Inside a microscope head an intermediate image, 16 mm across, forms in air and is then enlarged 1.65 times for the eyes. This part frames that image with a clean edge and blocks stray light around it. It lies against the end faces of two holder cheeks, which are in the image plane; each face is 7 mm wide and runs from 14.1 to 21.1 mm either side of the beam's centre. The whole image must stay uncovered after ordinary assembly, without any centring by the fitter. It carries no load and works in a closed, dry housing. Yearly need: 400.

Because the edge lies in focus and is enlarged, it should be thin. I laser-cut the stop from 0.5 mm mild steel sheet, tumble off the burrs and blacken it.

The plate is 42 × 22 mm, so its ends lie on both cheeks. Two 3.4 mm holes for M3 screws sit 17.6 mm either side of the centre, in the middle of each cheek face. They let the plate shift 0.2 mm. The light opening is 17 mm, which leaves 0.5 mm round the 16 mm image, so even a plate screwed down off-centre covers none of it. Between the opening and each screw hole 7.4 mm of steel remains, and the corners are rounded to 2 mm.

CAD program (CadQuery, mm):

```python
"""Field stop."""

import cadquery as cq

CLEAR = {2: 2.4, 2.5: 2.9, 3: 3.4, 4: 4.5}
FIELD_STOP, FIRST_IMAGE = (42, 22, 0.5), 17  # the plate, its hole

result = (
    cq.Workplane("XY")
    .box(*FIELD_STOP, centered=(True, True, False))
    .edges("|Z")
    .fillet(2)
    .faces(">Z")
    .workplane(origin=(0, 0, 0))
    .hole(FIRST_IMAGE)
    .faces(">Z")
    .workplane(origin=(0, 0, 0))
    .pushPoints([(s * 17.6, 0) for s in (-1, 1)])
    .hole(CLEAR[3])
)
```
